- Two of these form a closed hoop round a robot's base and back its foam bumpers.
- Datum: two vertical axes 220 mm apart, fore and aft. Round each, the frame has four steel pads with faces at 317 mm radius; straight flanks join the two ends.
- The pads' middles lie 25.1°, 80°, 100° and 154.9° round from the flank. Each is 25 mm high, with M5 threads 3.3° to both sides of its middle.
- In the middle of each flank an M5 nut sits in a strip behind the rail.
- The bumper is 30 mm high foam, stuck to the outside, which must be smooth. Its 3 mm lead passes inward at the very front or rear.
- Load: a knock of 1000 N anywhere round an end, spread by the foam. If the robot is pushed over sideways, a flank touches the floor and takes up to 450 N upward.
- Mopped floors; 10 a year.

The hoop could be parted at the middle of each flank, but no pad backs the joint there. I part it at pads instead: each rail runs round one end and along one flank, and shares a pad with the other rail at both joints. The second rail is the same part turned half round, so one drilling jig serves both.

It is 30 × 6 mm flat aluminium bar, about 1.22 m long, rolled to 317 mm inside radius. The longest gap between pads on an end is about 307 mm. With 1000 N in its middle, and free to turn at both pads, the bar would see 77 N·m on 180 mm³, or 430 MPa. 6061-T6 yields at about 240 MPa and doesn't stand that. But two screws clamp the bar on the pad nearer the nose, and from screw to screw the span is 270 mm. That leaves 3/16 × 1000 N × 270 mm, or 51 N·m, at the clamped end. The countersunk hole there leaves about 130 of the 180 mm³, which makes 390 MPa, and the section yields right through at about 200 mm³ × 240 MPa, or 48 N·m. The bar then turns a little at that screw, and the middle of the span takes the rest: 1000 N × 270 mm / 4, less half of the 48 N·m, or 44 N·m. The full section there gives way only at 270 mm³ × 240 MPa, or 65 N·m. So the rail holds the knock, but may keep a slight bend. Against 450 N from below, the 30 mm height gives 900 mm³ and about 60 MPa.

Nine countersunk M5 holes keep the outside flush for the adhesive. An 8 mm hole at the nose lets the bumper's lead through. The rail is powder-coated.

The model, in CadQuery:

```python
"""Bumper rail.

The origin is on the floor, midway between the two axes; x points to the robot's left and y to its rear.
The middle of the rail's height, and of the pads', is at z = 40.
"""

import math
import cadquery as cq

HEM_STRETCH = 110  # from the middle of the hoop to the axis of each round end
TUBE = 25
CROSS_Y = 220
RAIL_R, RAIL_Z, RAIL, RAIL_GAP, COUNTERSINK_D = 317, 40, (6, 30), 0.1, 11.2  # the gap is in degrees
RAIL_POST = 20
STRUT_T = 3
RAIL_FOOT = (5, 25)
RAIL_SCREW_ANGLE = 3.3
BUMPER_LEAD_D = 8
FOOT_BOLTS = 80


def polar(r, angle, y):
    """The point at this radius and bearing from the axis at (0, y)."""
    a = math.radians(angle)
    return r * math.cos(a), y + r * math.sin(a)


CROSS_FACE_Y, MAST_RAIL_FACE_X, RAIL_FOOT_R = CROSS_Y + TUBE / 2, (FOOT_BOLTS + TUBE) / 2, RAIL_R - RAIL_FOOT[0]
STUB_ANGLE = math.degrees(math.asin((CROSS_FACE_Y + RAIL_POST / 2 - HEM_STRETCH) / RAIL_FOOT_R))
STRUT_ANGLE = math.degrees(math.acos((MAST_RAIL_FACE_X + STRUT_T / 2) / RAIL_FOOT_R))
FOOT_ANGLES = [way * a for way in (-1, 1) for a in (STUB_ANGLE, STRUT_ANGLE, 180 - STRUT_ANGLE, 180 - STUB_ANGLE)]
RAIL_SCREW_ANGLES = [a + side * RAIL_SCREW_ANGLE for a in FOOT_ANGLES for side in (-1, 1)]


def on_rail(angle):
    """The place on the outside of the bumper rails at this bearing; 0 and 180 are the middles of the flanks."""
    x, y = polar(RAIL_R + RAIL[0], angle, math.copysign(HEM_STRETCH, angle) if angle % 180 else 0)
    a = math.radians(angle)
    return cq.Workplane(cq.Plane(origin=(x, y, RAIL_Z), xDir=(0, 0, 1), normal=(math.cos(a), math.sin(a), 0)))


RAIL_ARCS = (180 - STUB_ANGLE - RAIL_GAP, STUB_ANGLE - RAIL_GAP)
RAIL_HOLES = [a for a in RAIL_SCREW_ANGLES if a > STUB_ANGLE or a < STUB_ANGLE - 180] + [180]

inner, outer = RAIL_R, RAIL_R + RAIL[0]
start, start_mid = 180 - RAIL_ARCS[0], 180 - RAIL_ARCS[0] / 2
end, end_mid = 180 + RAIL_ARCS[1], 180 + RAIL_ARCS[1] / 2

rail = (
    cq.Workplane("XY", origin=(0, 0, RAIL_Z - RAIL[1] / 2))
    .moveTo(*polar(outer, start, HEM_STRETCH))
    .threePointArc(polar(outer, start_mid, HEM_STRETCH), (-outer, HEM_STRETCH))
    .lineTo(-outer, -HEM_STRETCH)
    .threePointArc(polar(outer, end_mid, -HEM_STRETCH), polar(outer, end, -HEM_STRETCH))
    .lineTo(*polar(inner, end, -HEM_STRETCH))
    .threePointArc(polar(inner, end_mid, -HEM_STRETCH), (-inner, -HEM_STRETCH))
    .lineTo(-inner, HEM_STRETCH)
    .threePointArc(polar(inner, start_mid, HEM_STRETCH), polar(inner, start, HEM_STRETCH))
    .close()
    .extrude(RAIL[1])
)
for angle in RAIL_HOLES:
    rail = rail.copyWorkplane(on_rail(angle)).cskHole(5.5, COUNTERSINK_D, 90, depth=RAIL[0] + 1)
rail = rail.copyWorkplane(on_rail(90)).hole(BUMPER_LEAD_D, depth=RAIL[0] + 1)

result = rail
```
